On a spraying drone's motor this rotating top joins the magnet ring to the shaft and propeller, passing up to 30 N m and 450 N of lift at up to 4,100 rpm. Down from the propeller's seat: the magnet ring, 120 mm outside and 116 mm bore, starts at 3.5 mm; the fixed coils' tops lie at 4.5 mm; the magnets, 112 mm inside, start at 7 mm; and the upper bearing's inner ring, 20.4 mm across, is at 12 mm, level with the top of the fixed tower that holds the bearing, 44 mm across. The 15.01 mm shaft has a 20 mm head that rests on the seat, and the propeller takes four M5 screws on a 36 mm circle. The fixed teeth reach 111 mm across. The motor needs cooling air and works in mist and dust. We make 1,600 a year.

Lift goes from the propeller's screws to the shaft's head close to the centre, so only that part is thick. A 46 mm hub, 10 mm deep, gives the M5 threads their length, and a 20 mm boss reaches down to the bearing. The bore is 14.94 mm, a press fit for the shaft.

Outside the hub the web carries only the ring and its torque. At 2 mm thick, 30 N m makes 4.5 MPa of shear at the hub's edge. It clears the coils by 2.5 mm.

A 3 mm spigot, 116.08 mm across, presses into the ring. It is unbroken all round, ends 0.5 mm above the magnets and stays outside the teeth. Air leaves above it, through 18 vents 2.5 mm high, about 530 mm2 in all.

Shaft bore and spigot must run true, so the bell is turned from a 7075 billet; vents and screw holes are milled. It is tumbled and anodised.

CAD program (CadQuery, mm):

```python
"""Bell. Its spigot stays 0.5 above the magnets, and outside the stator's teeth. The propeller's seat is at z = 68, and z points up."""

import math
import cadquery as cq

MOTOR_D = 120
PROP_PCD = 36
TOWER_TOP = 56
BEARING_BORE = 15
BELL_BORE = BEARING_BORE - 0.06  # a press fit for the shaft
RING_TOP = 64.5
RING_BORE = 116
MAGNET_BORE = 112
BELL_TOP, BELL_UNDER, BELL_SPIGOT_Z, BELL_HUB_Z, BELL_HUB_D, BELL_BOSS_D, BELL_CHAMFER = 68, 66, 61.5, 58, 46, 20, 0.5
VENTS, VENT_H, VENT_CUT_D, VENT_R = 18, 2.5, 18, 62.5
BELL_SPIGOT_D = RING_BORE + 0.08  # an unbroken band, pressed into the magnet ring with retaining compound; heat tightens it


def sin(angle):
    return math.sin(math.radians(angle))


def cos(angle):
    return math.cos(math.radians(angle))


def square(pcd):
    return [(pcd / 2 * cos(a), pcd / 2 * sin(a)) for a in (45, 135, 225, 315)]


bore, rim, spigot, lip = BELL_BORE / 2, MOTOR_D / 2, BELL_SPIGOT_D / 2, MAGNET_BORE / 2
bell = (
    cq.Workplane("XZ")
    .polyline([(bore, TOWER_TOP), (BELL_BOSS_D / 2, TOWER_TOP), (BELL_BOSS_D / 2, BELL_HUB_Z), (BELL_HUB_D / 2, BELL_HUB_Z), (BELL_HUB_D / 2, BELL_UNDER),
               (lip, BELL_UNDER), (lip, BELL_SPIGOT_Z), (spigot - 0.3, BELL_SPIGOT_Z), (spigot, BELL_SPIGOT_Z + 0.3), (spigot, RING_TOP), (rim, RING_TOP), (rim, BELL_TOP - BELL_CHAMFER),
               (rim - BELL_CHAMFER, BELL_TOP), (bore + 0.5, BELL_TOP), (bore, BELL_TOP - 0.5)])
    .close()
    .revolve(360, (0, 0, 0), (0, 1, 0))
)
vents = (
    cq.Workplane("XY", origin=(0, 0, RING_TOP))
    .polarArray(VENT_R, 0, 360, VENTS)
    .circle(VENT_CUT_D / 2)
    .extrude(VENT_H)
)
bell = bell.cut(vents)
bell = (
    bell.faces(">Z")
    .workplane(origin=(0, 0, BELL_TOP))
    .pushPoints(square(PROP_PCD))
    .hole(2 * 2.5)
)

result = bell
```
